This part carries the electronics in a spherical hull with little lift to spare, so grams count. It must lift off complete with its units, once its leads are unplugged.

Origin: hull axis (mm).
- Room: radius 260.
- Posts: six M6, radius 236, first at 5°.
- Boards, M3 screws 4 in from their edges: 100 × 64 at (−75, 0); 90 × 64 at (80, 0); 160 × 104 at (0, −125).
- Disks at (±35.5, −125): M3 on 61.7 × 76.6.
- Cases, M4 from below, 8 in from their edges: 150 × 64 at (20, 108); 120 × 60 at (0, 178); 70 × 50 at (175, −25).
- Fastened from above, M4: a cover at (±96, −80) and (±96, −170); a canister at (−135, 112).
- Leads come up at radius 198, bearings 15°, 165° and 195°, in slit grommets for 20 mm holes in 3 mm sheet.
- Ten a year.

Everything here is a hole in a flat sheet, so I laser-cut it from 3 mm aluminium 5052, the thickness the grommets take.

The outline is a hexagon with its corners at the posts. It measures 215 mm to the flats, and the tips are trimmed at a radius of 248. The screws keep 7 mm of edge, and the flats save metal between them.

Each grommet hole opens to the edge through a 14 mm slot. The leads slip out sideways, so the deck lifts off after six screws without any plug being threaded through.

The cover and the canister are fastened from above, where no one can hold a nut below. Their five holes are 5.4 mm for clinch nuts. Seven 58 mm openings, under units and in free areas, take out about 150 g.

CAD program (CadQuery, mm):

```python
"""Deck."""

import math
import cadquery as cq

CLEAR = {2.5: 2.9, 3: 3.4, 4: 4.5, 5: 5.5, 6: 6.6, 8: 9, 12: 13.5, 16: 17.5}
CLINCH_SHANK = (5.4, 0.9)
POSTS = 6
POST_R = 236
POST_TURN = 5
DECK_R = 248
DECK_FLAT = 215
DECK_T = 3
BOARD_EDGE = 4
POWER_AT, POWER_BOARD = (-75, 0), (100, 64)
LEVEL_AT, LEVEL_BOARD = (80, 0), (90, 64)
RECORDER_AT, RECORDER_BOARD = (0, -125), (160, 104)
DISK_X = 35.5
DISK_HOLES = (61.7, 76.6)
COVER_L = 172
COVER_FOOT = 16
COVER_SCREWS = [(x * (COVER_L / 2 + COVER_FOOT - 6), y * 45) for x in (-1, 1) for y in (-1, 1)]
PONDER_AT, PONDER = (20, 108), (150, 64, 40)
RESERVE_AT, RESERVE = (0, 178), (120, 60, 36)
DRYER_AT = (-135, 112)
CLOCK_AT, CLOCK = (175, -25), (70, 50, 22)
GROMMETS, GROMMET_R = {"packs": 165, "motors": 15, "sensor": 195}, 198  # bearings
GROMMET_HOLE = 20
GROMMET_SLOT = 14
DECK_VENTS, DECK_VENT_D = [(135, 100), (148, -98), (-142, -102), (-168, 0), POWER_AT, LEVEL_AT, PONDER_AT], 58


def polar(radius, angle):
    return radius * math.cos(math.radians(angle)), radius * math.sin(math.radians(angle))


def circle_of(radius, count, first=0):
    return [polar(radius, first + 360 * k / count) for k in range(count)]


def corners(length, width, inset=0):
    return [(x * (length / 2 - inset), y * (width / 2 - inset)) for x in (-1, 1) for y in (-1, 1)]


def shifted(points, by):
    return [(x + by[0], y + by[1]) for x, y in points]


POST_HOLES = circle_of(POST_R, POSTS, POST_TURN)
BOARD_SCREWS = [p for at, size in ((POWER_AT, POWER_BOARD), (LEVEL_AT, LEVEL_BOARD), (RECORDER_AT, RECORDER_BOARD)) for p in shifted(corners(*size, BOARD_EDGE), at)]
DISKS = shifted([(-DISK_X, 0), (DISK_X, 0)], RECORDER_AT)
DISK_SCREWS = [p for at in DISKS for p in shifted(corners(*DISK_HOLES), at)]
CASE_SCREWS = [p for at, size in ((PONDER_AT, PONDER), (RESERVE_AT, RESERVE), (CLOCK_AT, CLOCK)) for p in shifted(corners(*size[:2], 8), at)]
DECK_NUTS = [*shifted(COVER_SCREWS, RECORDER_AT), DRYER_AT]


def make_deck():
    holes = {CLEAR[6]: POST_HOLES, CLEAR[3]: BOARD_SCREWS + DISK_SCREWS, CLEAR[4]: CASE_SCREWS, CLINCH_SHANK[0]: DECK_NUTS, DECK_VENT_D: DECK_VENTS}
    hexagon = (
        cq.Workplane("XY")
        .polygon(POSTS, 2 * DECK_FLAT / math.cos(math.pi / POSTS))
        .extrude(DECK_T)
        .rotate((0, 0, 0), (0, 0, 1), POST_TURN)
    )
    deck = cq.Workplane("XY").circle(DECK_R).extrude(DECK_T).intersect(hexagon)
    for d, points in holes.items():
        deck = deck.pushPoints(points).circle(d / 2).cutBlind(DECK_T)
    grommet = (
        cq.Workplane("XY")
        .moveTo(GROMMET_R, 0)
        .circle(GROMMET_HOLE / 2)
        .extrude(DECK_T)
        .moveTo((GROMMET_R + DECK_R) / 2, 0)
        .rect(DECK_R - GROMMET_R, GROMMET_SLOT)
        .extrude(DECK_T)
    )
    for a in GROMMETS.values():
        deck = deck.cut(grommet.rotate((0, 0, 0), (0, 0, 1), a))
    return deck


result = make_deck()
```
